Up to 1,000 Nm passes through this piece, from the bronze teeth of a worm wheel to a machine's 45 mm shaft with a 14 mm key, 48.8 mm over the keyway. From the wheel's mid-plane, equal both ways, it sits in 70x110x20 ball bearings that start at 50 mm, runs in 70 mm lip seals from 73 to 83, and ends at 85. The bronze is a ring 36 mm wide with its tooth roots on a 208 mm circle; the teeth are pushed with 3.3 kN inward and, in either direction, with 9.1 kN round the wheel and 2.3 kN along its axis. It turns at 56 rpm in hot oil, and the yearly need is 2,000.

Bronze is only needed at the teeth, so the middle is ductile iron, sand-cast round a core and parted through its disc. The disc is 192 mm across and 16 thick. Its edge has ten round notches, 8 mm deep, and the bronze is cast into them. At 1,000 Nm they carry 10.9 kN, under 10 MPa on their sides, with no screws to work loose.

The bore touches the machine's shaft on two lands of 60 mm; between them it is relieved to 46 mm, which eases fitting and broaching. A key along both lands is pressed with 44 kN on the 3.5 mm that it stands out of the shaft, about 106 MPa, which this iron takes.

An 80 mm body makes the bearing shoulders. The journals are ground to a press fit. The seal tracks outside them are 0.135 mm smaller, so the bearings pass without scraping, and tapered ends let the seal lips slide on.

The part in FreeCAD (millimetres):

```python
"""Wheel hub."""

import math

import FreeCAD as App
import Part
from FreeCAD import Vector

WHEEL_BEARING = (70, 110, 20)  # 6014
OUTPUT_SEAL = (70, 90, 10)
TIGHT = 0.015
TRACK_STEP = 0.12  # seal tracks (h11) lie so much under size, so that the bearings pass over them freely
POCKET_DRAFT = 2
SHOULDER_Z = 50
LEAD_IN = 1.5
HUB_LEAD = (2, 3.5)
HUB_Z, BORE_D, BORE_KEY, BORE_LAND, BORE_RELIEF_D = 85, 45.02, (14, 26.3), 60, 46  # frame size 130: 170 long, 45 H8, DIN 6885 keyway
HUB_D, DISC_D, DISC_T, NOTCHES, NOTCH_D, NOTCH_CIRCLE = 80, 192, 16, 10, 24, 200  # the bronze is cast into the notches

AXIS = Vector(0, 0, 1)


def turned(*corners):
    """A body of revolution about z, from corners (radius, z) or (radius, z, fillet)."""
    points = [Vector(corner[0], 0, corner[1]) for corner in corners]
    paths = []
    for i, corner in enumerate(corners):
        point = points[i]
        if corner[2:]:
            radius = corner[2]
            back = (points[i - 1] - point).normalize()
            ahead = (points[(i + 1) % len(points)] - point).normalize()
            half = back.getAngle(ahead) / 2
            setback = radius / math.tan(half)
            middle = point + (back + ahead).normalize() * (radius / math.sin(half) - radius)
            paths.append([point + back * setback, middle, point + ahead * setback])
        else:
            paths.append([point])
    edges = []
    for i, path in enumerate(paths):
        edges.append(Part.makeLine(paths[i - 1][-1], path[0]))
        if len(path) == 3:
            edges.append(Part.Arc(*path).toShape())
    return Part.Face(Part.Wire(edges)).revolve(Vector(0, 0, 0), AXIS, 360)


def mirrored(corners):
    """The same corners below the XY plane, in the order that carries the outline on."""
    return [(corner[0], -corner[1], *corner[2:]) for corner in reversed(corners)]


# outside, with the disc's edge turned clean
body, web = HUB_D / 2, DISC_T / 2
journal, track, step = (WHEEL_BEARING[0] + TIGHT) / 2, (OUTPUT_SEAL[0] - TRACK_STEP) / 2, SHOULDER_Z + WHEEL_BEARING[2]
drop, length = HUB_LEAD
outline = [(DISC_D / 2, web), (body + 1, web, 8), (body, SHOULDER_Z), (journal, SHOULDER_Z), (journal, step),
           (track, step + 1), (track, HUB_Z - length), (track - drop, HUB_Z), (0, HUB_Z)]
# the seam of the disc's edge lies in a notch
hub = turned(*outline, *mirrored(outline)).rotated(Vector(0, 0, 0), AXIS, 90)

# notches, drafted from the parting plane and rounded at the disc's faces
notch_end = NOTCH_D / 2 + web * math.tan(math.radians(POCKET_DRAFT))
outline = [(notch_end, web, 2), (NOTCH_D, web), (NOTCH_D, DISC_T), (0, DISC_T)]
notch = turned((NOTCH_D / 2, 0), *outline, *mirrored(outline))
notch.translate(Vector(NOTCH_CIRCLE / 2, 0, 0))
hub = hub.cut([notch.rotated(Vector(0, 0, 0), AXIS, (180 + 360 * i) / NOTCHES) for i in range(NOTCHES)])

# bore and keyway
bore, relief, land = BORE_D / 2, BORE_RELIEF_D / 2, HUB_Z - BORE_LAND
outline = [(relief, land - LEAD_IN), (bore, land), (bore, HUB_Z - LEAD_IN), (bore + LEAD_IN, HUB_Z), (0, HUB_Z)]
hub = hub.cut(turned(*outline, *mirrored(outline)))
hub = hub.cut(Part.makeBox(BORE_KEY[1], BORE_KEY[0], 2 * HUB_Z, Vector(0, -BORE_KEY[0] / 2, -HUB_Z)))

result = hub.removeSplitter()
Part.show(result)
```
